Rear wall of a mobile fume extractor's base, used indoors; 300 a year. It joins floor, deck and sides and holds the electrical fittings. Datum: middle of the bottom edge, outside face; y to the right seen from behind, z up to 356 mm.
- Sides: inner faces y ±368.79; 4.1 holes 8.2 inside the datum face, z 101, 253.5.
- Floor rim, inside, to z 28: M5 threads z 16, y ±90, ±270.
- Deck flange, inside, from z 332: at z 344, 4.1 holes y ±90, ±270; M5 threads y 0, ±180. Side skirts hang to z 286.
- Electrical panel 550×220, centred (56, 196), serviced from behind. Its gasketed cover, 606×276, has ten M5 screws: y −233.5, −40.5, 152.5, 345.5 at z 71, 321; outer columns also z 196.
- Snap-in breaker 22.2×44.8 (−280, 257); M25 gland (−275, 130); M16 socket (230, 44); M6 hose fitting (211, 344); M5 earth stud (−285, 312).

Deck load: 1.5 kN down.

Almost half of this wall is openings, so their places decide the layout. It is 1.21 mm DC01, laser cut, bent and powder coated.

The service opening is 556 × 226 mm. That is 3 mm more than the electrical panel all round, so every terminal can be reached straight from behind. It leaves a 25 mm land under the cover for the gasket. Ten 6.4 mm holes in that land take pressed-in M5 nuts, because the sheet is too thin to tap.

The breaker's cut-out has square corners to suit its snap-in body. Gland and socket holes are 0.4 mm over their threads. The 6.6 mm hose hole lines up with the deck's flange, which the fitting also clamps. Paint is masked round the earth stud so that its washer meets bare steel.

Side flanges, 16 mm deep, run from z 30 to 284, 2 mm clear of floor rim and deck skirts. The four rivets in the deck's flange carry its load, 1500 N / 4 = 375 N each. The three M5 screws beside them have play in their 5.5 mm holes, so they are not counted.

The model, in CadQuery:

```python
"""Rear panel, lying on its outside face, with its origin at the brief's datum.

x runs to the left seen from behind (the brief's -y), y up the wall (the brief's z) and z into the base.
The heights among the constants count from the ground, 128 mm below the datum.
"""

import math

import cadquery as cq

SHEET = 1.21  # 18 gauge
BEND = 2 * SHEET
RELIEF = 2
CUT_R = 8  # the corners of windows and cover plates
SEAM = 0.25  # gap at folded corners; the laps of base and lid are bedded in polyurethane sealant
FLANGE = 24
NARROW = 16  # flanges behind rivets that stand near an edge
RIVET_HOLE = 4.1
CLEAR = {3: 3.4, 4: 4.5, 5: 5.5, 6: 6.6, 8: 9}
CLINCH_HOLE = {3: 4.2, 4: 5.4, 5: 6.4}
SIDE_PLAY = 0.2
BASE_L = 945
BASE_W = 740
BASE_Z, DECK_Z = 128, 484
END_X, SIDE_Y = BASE_L / 2, BASE_W / 2
IN_Y = SIDE_Y - SHEET
DECK_SKIRT = 70
FLOOR_RIM = 28
POST_Z = (BASE_Z + FLOOR_RIM + 2, DECK_Z - DECK_SKIRT - 2)  # upright flanges, between floor rim and deck skirt
END_RIVET_X, END_RIVET_Z = 464.3, (229, 381.5)
FLOOR_SCREW_Z = 144
CROSS_RIVET_Y = (-270, -90, 90, 270)
DECK_SCREW_Y = (-180, 0, 180)  # between the rivets of the deck's ends
BOND_Y, BOND_Z = -285, 440  # the base's earth stud
LID_HOSE_Y = 211
BAY_TAP_Z = DECK_Z - FLANGE / 2
BAY_TAP_THREAD = 6
PANEL_YZ = (56, 324)
PANEL_OPENING = (556, 226)
BAY_SCREW_GRID = (193, 125, 4, 3)
GLAND_YZ = (-275, 258)
GLAND_D = 25
SWITCH_YZ = (-280, 385)
SWITCH_CUTOUT = (22.2, 44.8)
SOCKET_YZ = (230, 172)
SOCKET_D = 16
EARTH_STUD_D = 5
SIGNS = (-1, 1)


def on_panel(y, z):
    """A point of the cabinet's rear wall, in the panel's own frame."""
    return (-y, z - BASE_Z)


def border(pitch_x, pitch_y, columns, rows, at):
    """The outer places of a grid."""
    return [
        (at[0] + (i - (columns - 1) / 2) * pitch_x, at[1] + (k - (rows - 1) / 2) * pitch_y)
        for i in range(columns)
        for k in range(rows)
        if i in (0, columns - 1) or k in (0, rows - 1)
    ]


height = DECK_Z - BASE_Z
low, high = (z - BASE_Z for z in POST_Z)
middle = (low + high) / 2
bend_x = IN_Y - BEND  # where the side bends start
opening_at = on_panel(*PANEL_YZ)

# The flat sheet, with its holes
panel = (
    cq.Workplane("XY")
    .box(2 * (IN_Y - SEAM), height, SHEET, centered=(True, False, False))
    .faces(">Z")
    .workplane(origin=(0, 0, 0))
    .pushPoints([on_panel(y, DECK_Z - FLANGE / 2) for y in CROSS_RIVET_Y])
    .hole(RIVET_HOLE)
    .pushPoints(
        [on_panel(y, FLOOR_SCREW_Z) for y in CROSS_RIVET_Y]
        + [on_panel(y, DECK_Z - FLANGE / 2) for y in DECK_SCREW_Y]
    )
    .hole(CLEAR[5])
    .pushPoints([on_panel(*SWITCH_YZ)])
    .rect(*SWITCH_CUTOUT)
    .cutThruAll()
    .pushPoints([on_panel(*GLAND_YZ)])
    .hole(GLAND_D + 2 * SIDE_PLAY)
    .pushPoints([on_panel(*SOCKET_YZ)])
    .hole(SOCKET_D + 2 * SIDE_PLAY)
    .pushPoints([on_panel(LID_HOSE_Y, BAY_TAP_Z)])
    .hole(CLEAR[BAY_TAP_THREAD])
    .pushPoints(border(*BAY_SCREW_GRID, opening_at))
    .hole(CLINCH_HOLE[5])
    .pushPoints([on_panel(BOND_Y, BOND_Z)])
    .hole(EARTH_STUD_D)
    # room for the side bends, with relief slots at their ends
    .pushPoints([(s * (bend_x + 1.5 * SHEET), middle) for s in SIGNS])
    .rect(3 * SHEET, high - low)
    .cutThruAll()
    .pushPoints([(s * (bend_x + SHEET), y) for s in SIGNS for y in (low - RELIEF / 2, high + RELIEF / 2)])
    .slot2D(3 * SHEET + RELIEF, RELIEF)
    .cutThruAll()
)

window = (
    cq.Workplane("XY")
    .center(*opening_at)
    .rect(*PANEL_OPENING)
    .extrude(SHEET)
    .edges("|Z")
    .fillet(CUT_R)
)
panel = panel.cut(window)

# The flanges by which the panel meets both side panels
c = math.sqrt(0.5)
flange = (
    cq.Workplane("XZ", origin=(0, high, 0))
    .moveTo(bend_x, 0)
    .threePointArc((bend_x + BEND * c, BEND - BEND * c), (IN_Y, BEND))
    .lineTo(IN_Y, NARROW)
    .lineTo(IN_Y - SHEET, NARROW)
    .lineTo(IN_Y - SHEET, BEND)
    .threePointArc((bend_x + SHEET * c, BEND - SHEET * c), (bend_x, SHEET))
    .close()
    .extrude(high - low)
)
panel = panel.union(flange).union(flange.mirror("YZ"))

side_rivets = (
    cq.Workplane("YZ")
    .pushPoints([(z - BASE_Z, END_X - END_RIVET_X) for z in END_RIVET_Z])
    .circle(RIVET_HOLE / 2)
    .extrude(SIDE_Y, both=True)
)
result = panel.cut(side_rivets)
```
